At the bottom of our collaborative arm, a coloured band should show people where the first joint turns. It also fills the groove round the neck of the arm's aluminium foot.

All heights are from the foot's underside. The neck is 94 mm in diameter and runs from 56 mm up to 78.5 mm. At 56 mm it stands on a shoulder 101 mm across. The turning link above is 110 mm across, and its lower face is at 79 mm; the band must not rub on it or stick out beyond it. Four 12 mm wells for a screw key run up beside the neck on a 104 mm circle. From 14 mm up they are open at the foot's sloping side, and the heads of the M6 cap screws in them end at 16 mm. Those screws are tight before the band goes on, from above, and the link follows.

It carries no load, but sees coolant mist and wiping. We build 24 arms a year, with one band each.

With no load to carry and only 24 a year, a mould wouldn't pay, and turning a ring this wide would waste most of a plastic bar. I have it laser-sintered in PA12 and dyed green, so that scratches don't show bare material as they would through paint.

The ring is 22.5 mm high and fills the neck from shoulder to top, which leaves 0.5 mm below the turning link. The bore is 94.4 mm: 0.2 mm all round takes up the sintering tolerance and holds the glue. At 106 mm outside it stands 2.5 mm proud of the shoulder, where it is easily seen, and stays 2 mm inside the link's edge. The wall is 5.8 mm, stiff enough to bridge the four key wells. Both outer edges have a 0.5 mm chamfer.

The drawback is that the ring covers the foot's screws from above. They can still be reached from the side, through the open wells, with an angled 5 mm hex key whose short leg is cut to 25 mm. It sits 3 mm deep in the head, so it comes up to 16 - 3 + 25 = 38 mm, and to 41 mm while it is put in. A screw rises 12 mm before it leaves its thread, which makes 53 mm; the ring starts at 56 mm. An uncut key, with a short leg of about 33 mm, can tighten the screws, but would need 61 mm to take them out. Only to change the ring itself does someone have to take off the link above and break the glue.

CAD program (build123d, mm):

```python
"""Base ring. z = 0 is its underside, which lies 56 above the foot's."""

import math
from build123d import *

ADD = Mode.ADD


def outline(corners, plane=Plane.XY):
    """A sketch through corners (u, v) or (u, v, radius)."""
    with BuildSketch(plane) as sketch:
        with BuildLine():
            spots, ends = [Vector(c[0], c[1]) for c in corners], []
            for k, corner in enumerate(corners):
                here, radius = spots[k], corner[2] if len(corner) > 2 else 0
                back, ahead = (spots[k - 1] - here).normalized(), (spots[(k + 1) % len(spots)] - here).normalized()
                half = math.acos(back.dot(ahead)) / 2
                ends.append((here + back * radius / math.tan(half), here + ahead * radius / math.tan(half)))
                if radius:
                    ThreePointArc(ends[-1][0], here + (back + ahead).normalized() * (radius / math.sin(half) - radius), ends[-1][1])
            for (_, start), (end, _) in zip(ends, ends[1:] + ends[:1]):
                if (end - start).length > 1e-6:
                    Line(start, end)
        make_face()
    return sketch.sketch


def turned(profile, mode=ADD, at=Location()):
    """A profile of (diameter, z) or (diameter, z, radius), revolved about z."""
    section = outline([(p[0] / 2, *p[1:]) for p in profile], Plane(at * Location(Plane.XZ)))
    revolve(section, Axis(at.position, Plane(at).z_dir), mode=mode)


def steps(*lands, edge=0.5, bore=0):
    """The profile of a stepped round: (diameter, from, to) for each land, with a chamfer on both ends and on each rising corner."""
    profile = [(bore, lands[0][1])]
    for k, (d, z0, z1) in enumerate(lands):
        before, after = lands[k - 1][0] if k else bore, lands[k + 1][0] if k + 1 < len(lands) else bore
        profile += [(d - 2 * edge, z0), (d, z0 + edge)] if edge and d - before > 2.5 * edge else [(d, z0)]
        profile += [(d, z1 - edge), (d - 2 * edge, z1)] if edge and d - after > 2.5 * edge else [(d, z1)]
    return profile + [(bore, lands[-1][2])]


SHOULDER_HEIGHT = 161
SEAM = {1: 82, 2: 74, 3: 80, 4: 72, 5: 55, 6: 74}  # one value for each joint of the arm; only the first counts here: the turning link's lower face lies 82 below SHOULDER_HEIGHT
SEAM_GAP = 0.5
ARM_NECK = 94
NECK_Z = 56
BASE_FACE = SHOULDER_HEIGHT - SEAM[1] - SEAM_GAP
d = 106
bore = ARM_NECK
width = BASE_FACE - NECK_Z

with BuildPart() as ring:
    turned(steps((d, 0, width), bore=bore + 0.4))

result = ring.part
```
